- Lower half of an arm that holds a laser sensor beside a tractor's cabinet.
- Datum: the cabinet's side wall, and the height of the knee where post and neck meet.
- Neck: steel box section, 50 across and 70 fore and aft. It leans outward by 18°; its axis meets the post's 25 from the wall.
- Fixing: M6 x 12 screws from inside the cabinet, 372, 212 and 52 below the knee. They pass the 2 mm wall and end in a threaded bar, 44 x 8, inside the post.
- Sensor lead: enters through the wall 132 below the knee, in a grommet for a 16 mm hole.
- A fender's top lies 422 below the knee.
- On the wall there is room from 45 behind the post's axis to 85 ahead.
- Load: a person pulls on the sensor, 159 above the knee, with 300 N.
- Outdoors. 80 a year.

A closed tube resists a pull from any side and hides the lead, so the post continues the neck's section: box tube 50 x 70 mm. Both tubes are cut at half the lean, 9°, and their ends then match all round for the weld.

The pull gives 300 x 211 = 63 N m at the top screw. With 3 mm walls the tube has about 11,000 mm³, and the stress is near 6 MPa. The wall also suits the screws: 12 mm less 2 and 3 leaves 7 mm of thread in the bar.

The post is 418 mm long on its axis and ends 4 mm above the fender, so water drains out below. Its 70 mm face lies on the cabinet, within the free band.

Only that face is drilled: three holes of 6.6 mm and one of 16 mm. The outside stays closed. S235 tube needs just a saw cut and a drill, then welding and powder coating.

The model, in FreeCAD:

```python
"""Lidar post."""

import FreeCAD as App
import Part
from FreeCAD import Vector

CLEAR = {3: 3.4, 4: 4.5, 5: 5.5, 6: 6.6, 8: 9, 10: 11, 12: 13.5}  # ISO 273, medium
TUBE_WALL, TUBE_R = 3, 4
LEAD_HOLE = 16
POST_W, POST_L, POST_LEAN = 50, 70, 18
POST_Z, KNEE_Z, POST_SCREWS, POST_LEAD_Z = 404, 822, (450, 610, 770), 690


def holes(spots, diameter, x, reach):
    """Through holes, which reach so far to both sides of a plane at x. Spots are (y, z)."""
    return [Part.makeCylinder(diameter / 2, 2 * reach, Vector(x - reach, y, z), Vector(1, 0, 0)) for y, z in spots]


def rounded_bar(width, height, radius, z0, z1):
    bar = Part.makeBox(width, height, z1 - z0, Vector(-width / 2, -height / 2, z0))
    corners = [e for e in bar.Edges if e.BoundBox.ZLength > (z1 - z0) / 2]
    return bar.makeFillet(radius, corners)


def box_tube(width, height, z0, z1):
    outer = rounded_bar(width, height, TUBE_R, z0, z1)
    inner = rounded_bar(width - 2 * TUBE_WALL, height - 2 * TUBE_WALL, TUBE_R - TUBE_WALL, z0, z1)
    return outer.cut(inner)


def mitre(z, angle):
    return App.Placement(Vector(0, 0, z), App.Rotation(Vector(0, 1, 0), angle))


def make_lidar_post():
    """z = 0 at the knee; x = 0 on the post's axis, 25 from the cabinet's wall, and runs outward."""
    post = box_tube(POST_W, POST_L, POST_Z - KNEE_Z, 20)
    waste = Part.makeBox(100, 100, 50, Vector(-50, -50, 0))
    waste.Placement = mitre(0, POST_LEAN / 2)
    post = post.cut(waste)
    screws = holes([(0, z - KNEE_Z) for z in POST_SCREWS], CLEAR[6], -POST_W / 2, 5)
    lead = holes([(0, POST_LEAD_Z - KNEE_Z)], LEAD_HOLE, -POST_W / 2, 5)
    return post.cut(screws + lead)


result = make_lidar_post()
Part.show(result)
```
